Handles on both sides of the trainer's arm unit need something solid to hang on, since the cover between them and the frame is only plastic. Two of these pieces run across the unit, 124 mm apart, and each carries one end of both handles.

Measured from the mid-plane: the frame's 3 mm steel walls lie at 22 to 25 mm on the left and 36 to 39 mm on the right, and are cut to suit you. The cover's wall runs from 60 to 62.5 mm on both sides. Outside it, a spacer tube is drawn up by an M6 screw that reaches 11.5 mm inside the cover's outer face. The handle's axis lies at 107 mm.

A patient leans on the middle of a handle with 500 N. That makes 250 N on each of your ends. We need 600 a year.

A spacer pressing on plastic would creep loose, so the bar reaches through the cover and meets the spacer metal to metal. It is 125 mm long, flush with the cover on both sides.

I turn it from 16 mm bright S235 bar, which welds to both frame walls. The last 2.5 mm of each end are stepped down to 12 mm. The cover's wall sits on that step, between the bar's shoulder and the spacer, so the cover is held without screws of its own.

The step is the weakest section, because the M6 thread runs through it: 250 N × 47 mm = 11.8 N m gives 74 MPa. At the left frame wall the full 16 mm carries 250 N × 82 mm, or 51 MPa. Each end is tapped 15 mm deep, so the screw never bottoms.

The part in OpenSCAD (millimetres):

```openscad
// Cross bar. z runs along it from its right end, so the unit's mid-plane lies at z = 62.5.

$fn = 96;

PITCH = 1;  // M6, ISO metric coarse
WALL = 2.5;  // mouldings
HEAD_Y = 62.5;
BAR_D = 16;
END_D = 12;
BAR_L = 2 * HEAD_Y;
THREAD_D = 6;
THREAD_DEPTH = 15;
lead = 0.5;
eps = 0.5;

// A blind thread has three pitches of core hole and the drill's point below it.
module blind_thread(d, depth) {
    core = (d - PITCH) / 2;
    deep = depth + 3 * PITCH;
    rotate_extrude()
        polygon([
            [0, -eps], [d / 2, -eps], [d / 2, depth],
            [core, depth], [core, deep], [0, deep + core / tan(59)]
        ]);
}

// The turned outside, with a lead-in at both ends.
module bar() {
    rotate_extrude()
        polygon([
            [0, 0],
            [END_D / 2 - lead, 0],
            [END_D / 2, lead],
            [END_D / 2, WALL],
            [BAR_D / 2, WALL],
            [BAR_D / 2, BAR_L - WALL],
            [END_D / 2, BAR_L - WALL],
            [END_D / 2, BAR_L - lead],
            [END_D / 2 - lead, BAR_L],
            [0, BAR_L]
        ]);
}

difference() {
    bar();
    blind_thread(THREAD_D, THREAD_DEPTH);
    translate([0, 0, BAR_L])
        rotate([180, 0, 0])
            blind_thread(THREAD_D, THREAD_DEPTH);
}
```
